Every packing machine we ship must carry its type, serial number, year, 230 V, 1,600 W and 210 kg where an inspector can read them. That makes 300 plates a year, each with its own serial number.

The place is the outside of the side door, a flat stainless sheet 2 mm thick. Measure from the axis of the door lock: the free strip runs from 24 to 64 mm below it, and from 50 mm in front of it to 200 mm behind. The lock's rim lies above the strip and a pull knob below. The door is wiped daily with a damp cloth, and powder settles on every edge. The plate carries no load. The door must not be drilled for it, because the cabinet is kept closed against dust.

The plate needs room for six entries and a surface that can be marked one at a time. I make it 150 × 34 mm, which leaves 3 mm above and below in the 40 mm strip.

Brass C260, 0.5 mm thick, is soft enough for a serial number to be stamped by hand, and it does not rust when wiped. It is laser-cut from sheet, so no die is needed for 300 a year.

The plate is glued on. It therefore has no holes, and the door stays closed. At 0.5 mm it stands barely proud of the sheet, so little powder collects along its edge. The corners have a 3 mm radius so that they do not catch the cloth.

The part in build123d (millimetres):

```python
"""Rating plate. The origin is the middle of its glued face, 40 behind the door lock's axis and 44 below it; x points out of the door, y to the rear, z up."""

from math import radians, sin, tan
from build123d import *

X, Y, Z = Vector(1, 0, 0), Vector(0, 1, 0), Vector(0, 0, 1)


def outline(corners):
    """A face through corners (u, v) or (u, v, radius)."""
    spots, runs = [Vector(c[0], c[1]) for c in corners], []
    for k, corner in enumerate(corners):
        here = spots[k]
        if len(corner) < 3 or not corner[2]:
            runs.append([here])
            continue
        back, on = (spots[k - 1] - here).normalized(), (spots[(k + 1) % len(spots)] - here).normalized()
        half, r = radians(back.get_angle(on)) / 2, corner[2]
        runs.append([here + back * (r / tan(half)), here + (back + on).normalized() * (r / sin(half) - r), here + on * (r / tan(half))])
    return linked(runs)


def linked(runs):
    """A face through single points and three-point arcs, with straight lines between them."""
    edges = []
    for run, following in zip(runs, runs[1:] + runs[:1]):
        if len(run) == 3:
            edges.append(Edge.make_three_point_arc(*run))
        if (Vector(run[-1]) - Vector(following[0])).length > 1e-5:
            edges.append(Edge.make_line(run[-1], following[0]))
    return Face(Wire(edges))


def oblong(u0, u1, v0, v1, r=0):
    return [(u0, v0, r), (u1, v0, r), (u1, v1, r), (u0, v1, r)]


def prism(axis, section, a, b, mode=Mode.ADD):
    """Extrudes a section from a to b along an axis; it is drawn in (y, z) for "x", (x, z) for "y" and (x, y) for "z"."""
    plane, direction = {"x": (Plane.YZ.offset(a), X), "y": (Plane.XZ.offset(-a), Y), "z": (Plane.XY.offset(a), Z)}[axis]
    extrude(plane * (outline(section) if isinstance(section, list) else section), amount=b - a, dir=direction, mode=mode)


with BuildPart() as plate:
    prism("x", oblong(-75, 75, -17, 17, 3), 0, 0.5)

result = plate.part
```
